Two plain distance pieces fix where things sit along a small motor's rotor: one between the front thrust washer and the iron core, one between the rear washer and the commutator. Both gaps are 8 mm. The shaft there has a straight knurl, 5.09 mm over its crests, and the pieces must stay put on it and turn with it at about 3,940 rpm. The washers are loose steel rings of 5.06 by 10 mm and need a square face to run against. At the front, copper end turns surround the piece from about 11 mm diameter outward, with an insulating coat of 0.25 mm still to go on it. Plan for 200,000 a year.

This is a short tube, so it is drilled, reamed and parted from brass bar. C360 cuts cleanly at this volume, and brass gives the steel washer a kind face to rub on. The parted end is faced in a second collet so that both ends are square.

- **Bore:** 5 mm, so the knurl's crests bite by 0.09 mm on diameter and hold the piece without glue or a key.
- **Length:** 8 mm, the gap itself.
- **Outside:** 7 mm. The 1 mm wall stands the pressing, and with its coat the piece is 7.5 mm across, well inside the end turns at 11 mm.

Chamfers of 0.2 mm at all edges start it on the knurl and keep burrs off the washer. Both ends are alike, so it cannot be fitted the wrong way round.

The model, in build123d:

```python
"""Spacer."""

from build123d import *

GEAR_CHAMFER = 0.2
ROTOR_SHAFT_D = 5
SPACER_D, SPACER_L = 7, 8


def section(corners, plane=Plane.XZ):
    """A closed outline through (r, z) or (r, z, radius) corners, to revolve or extrude."""
    with BuildSketch() as outline:
        with BuildLine():
            Polyline(*[corner[:2] for corner in corners], close=True)
        make_face()
        for r, z, *radius in corners:
            if radius:
                fillet(outline.vertices().sort_by_distance((r, z, 0))[0], radius[0])
    return plane * outline.sketch


def sleeve(bore, outside, length, inner=0.0, outer=0.0):
    """The section of a ring that stands on z = 0, with chamfers at its bore and its outside."""
    a, b = bore / 2, outside / 2
    corners = [(a, inner), (a + inner, 0), (b - outer, 0), (b, outer), (b, length - outer), (b - outer, length), (a + inner, length), (a, length - inner)]
    return section(list(dict.fromkeys(corners)))


with BuildPart() as spacer:
    revolve(sleeve(ROTOR_SHAFT_D, SPACER_D, SPACER_L, GEAR_CHAMFER, GEAR_CHAMFER), Axis.Z)

result = spacer.part
```
